A steel tank at −10 to 150 °C needs insulation over its right half, put on from the side after the tank and its pipes are fixed. With x from the tank's centre plane, y forward and z up (mm), the tank's outside spans x ±67, y −97 to 149, with 41 mm upright corners, its underside at z 188 and 13 mm edges there. Keep inside x 86 and between z 167 and 346; a separate front piece takes over at y 137. On the centre plane, 12 mm bushes go down from the tank at y −2 and 18. An 8 mm drain pipe drops at y −76, turns back at z 176 and enters a 20 mm valve body that reaches forward to y −107. A cable with its plug passes down at (60.5, −99.5) and needs 6 mm round its axis. The yearly need is 2,000.

Since the pipes are already connected, the piece is a half shell that is open at the centre plane and slides on sideways. Rigid foam for 150 °C, moulded to shape, pulls from its mould in the same direction, so the tank's form makes no undercut.

The wall is 17 mm at the side, 20 mm under the floor and 19 mm at the back. With 0.027 W/mK, some 0.067 m² and 130 K across it, the half loses about 14 W.

The rear corner has an 83 mm outer radius. It thins the foam to 8 mm there, but leaves 6 mm round the cable's axis. Bushes, drain pipe and valve lie on the centre plane, so each needs only half a recess in this piece, with 1 mm of play all round. The top ends at z 345, 1 mm under its limit, and the outside at x 84.

The part in CadQuery (millimetres):

```python
"""Right insulation."""

import cadquery as cq

T = 1
HALF_D = 160
FLANGE = 20
FRAME_Y = HALF_D - 2 * T
DECK_Z = 356
RIM = 10
TANK_W, TANK_L, TANK_Y, TANK_FLOOR = 132, 244, 26, 189
TANK_CORNER, PUNCH_R = 40, 12
FOAM_X, FOAM_BACK, FOAM_FRONT, FOAM_LOW = 84, -116, 156, 168
FOAM_SEAM, FOAM_TOP = FRAME_Y - FLANGE - 1, DECK_Z - RIM - 1  # where the front piece takes over, and 1 mm under the upper limit
VALVE_Y = T - HALF_D
VALVE_Z = 176
VALVE_D = 20
VALVE_L = 52
VALVE_SOCKET = 5
DRAIN_Y = -76
DRAIN_BEND = 12
BIG_TUBE = 8
COIL_IN = -2
COIL_OUT = 18
FLOOR_BUSH = [(6, -8), (6, 0), (5.2, 0), (5.2, T)]
TAILS = [(0, COIL_IN), (0, COIL_OUT)]


def foam_block():
    """The outside of the right half."""
    block = (
        cq.Workplane("XY", origin=(0, FOAM_BACK, FOAM_LOW))
        .box(FOAM_X, FOAM_FRONT - FOAM_BACK, FOAM_TOP - FOAM_LOW, centered=False)
        .edges("|Z and >X and <Y").fillet(FOAM_X - 1)
        .edges("|Z and >X and >Y").fillet(50)
    )
    front = (
        cq.Workplane("XY", origin=(0, FOAM_SEAM, FOAM_LOW))
        .box(4 * FOAM_X, 100, 600, centered=(True, False, True))
    )
    return block.cut(front)


def tank_form(grow):
    """The shape inside the tank (grow 0) or inside its outer skin (grow T)."""
    return (
        cq.Workplane("XY", origin=(0, TANK_Y, TANK_FLOOR - grow))
        .rect(TANK_W + 2 * grow, TANK_L + 2 * grow)
        .extrude(DECK_Z - TANK_FLOOR)
        .edges("|Z").fillet(TANK_CORNER + grow)
        .faces("<Z").edges().fillet(PUNCH_R + grow)
    )


tails = (
    cq.Workplane("XY")
    .pushPoints(TAILS)
    .circle(FLOOR_BUSH[0][0] + 1)
    .extrude(600, both=True)
)

drain_path = (
    cq.Workplane("YZ")
    .moveTo(DRAIN_Y, TANK_FLOOR)
    .lineTo(DRAIN_Y, VALVE_Z + DRAIN_BEND)
    .tangentArcPoint((DRAIN_Y - DRAIN_BEND, VALVE_Z), relative=False)
    .lineTo(VALVE_Y + VALVE_L - VALVE_SOCKET, VALVE_Z)
)
drain = (
    cq.Workplane("XY", origin=(0, DRAIN_Y, TANK_FLOOR))
    .circle(BIG_TUBE / 2 + 1)
    .sweep(drain_path)
)

valve = (
    cq.Workplane("XZ", origin=(0, VALVE_Y, VALVE_Z))
    .circle(VALVE_D / 2 + 1)
    .extrude(-(VALVE_L + 2))
)

result = (
    foam_block()
    .cut(tank_form(T))
    .cut(tails)
    .cut(drain)
    .cut(valve)
)
```
